This piece lies between the suction fan of a robot vacuum and the roof of the duct below it. It keeps air from leaking in at 5 kPa and keeps the fan's plastic foot off the duct's. Fan and duct have matching flat faces round a 26 mm inlet: a disc of 38 mm and two arms, 10 mm wide, which reach 37 mm from the inlet's axis at 82° and 225°. Two 2.9 mm screws go through the arms at 32 mm radius, in holes of 3.2 mm. Tightened, the faces stand 1.25 mm apart. The fan weighs 110 g and turns at 36,000 rpm, in warm, dusty air. Plan for 60,000 a year.

With only two screws, a soft foam alone would let the fan tilt. Solid EPDM rubber, 1.5 mm thick and of the faces' outline, is too stiff. For the faces to stand 1.25 mm apart, it must be squeezed by 0.25 mm, a sixth of its thickness. The screws can't do that: gripped between the faces, its 940 mm² take about 2 kN at 50 Shore A, and two such screws in plastic give 1 kN at best.

Nor would the fan sit level on it, though it lay under both screws: the line through the screws passes 10 mm from the inlet's axis, and this outline, arms included, stays pressed all round only if the pull lies within 8 mm of that axis. On the side away from the screws the seal would open and leak. A plain ring round the inlet, with nothing under the arms, allows only 7 mm, and would leave the arms hanging free and bend them as the screws are tightened.

So hard pads take the screws' pull, and the gasket only seals. I ask the duct's designer to give each of the duct's arms a moulded pad, 0.75 mm high, from 20 mm radius to the arm's end, with the screw's hole through it, and to have solid EPDM rubber, 0.5 mm thick and of the same outline, stuck on top, so that the fan's foot stays off the duct's plastic. Together they hold the faces 1.25 mm apart. The ring doesn't seal without them.

The gasket is a plain ring of soft closed-cell EPDM foam, which stands warm air, cut from 2 mm sheet with an adhesive back on a steel-rule die. It is squeezed by about 0.75 mm and pushes back with 0.1 MPa at most: 60 N on its 600 mm². To tip, the fan would have to turn on the pads' outer edge, 5 mm beyond the line through the screws and 15 mm from the inlet's axis. About that edge the foam lifts with 0.9 N m, and even 500 N of pull in the screws holds the fan down with 2.5 N m. The pads' thin rubber gives by only a few hundredths of a millimetre. If it gives by 0.05 mm more at one edge than at the other, 14 mm away, the ring's far side, 29 mm from the line, loses 0.1 mm of its squeeze and still seals.

The hole is 26 mm, flush with the inlet, and the ring round it is 6 mm wide, which leaves 1 mm between it and the pads. It has no screw holes to locate it, so it is centred on a plug in the duct's inlet while it is stuck to the duct's roof.

The model, in build123d, has the foam ring before it is squeezed:

```python
"""Fan gasket."""

from build123d import *

FAN_INLET = 26
FAN_GASKET = 2  # soft foam; the pads on the duct's arms let it be squeezed to 1.25


def discs(d, *points):
    """Circles that don't touch each other."""
    circle = Face(Wire.make_circle(d / 2))
    return Sketch([Pos(*p) * circle for p in points or [(0, 0)]])


outline = discs(FAN_INLET + 12) - discs(FAN_INLET)
thickness = FAN_GASKET

with BuildPart() as piece:
    extrude(outline, thickness, dir=(0, 0, 1))

result = piece.part
```
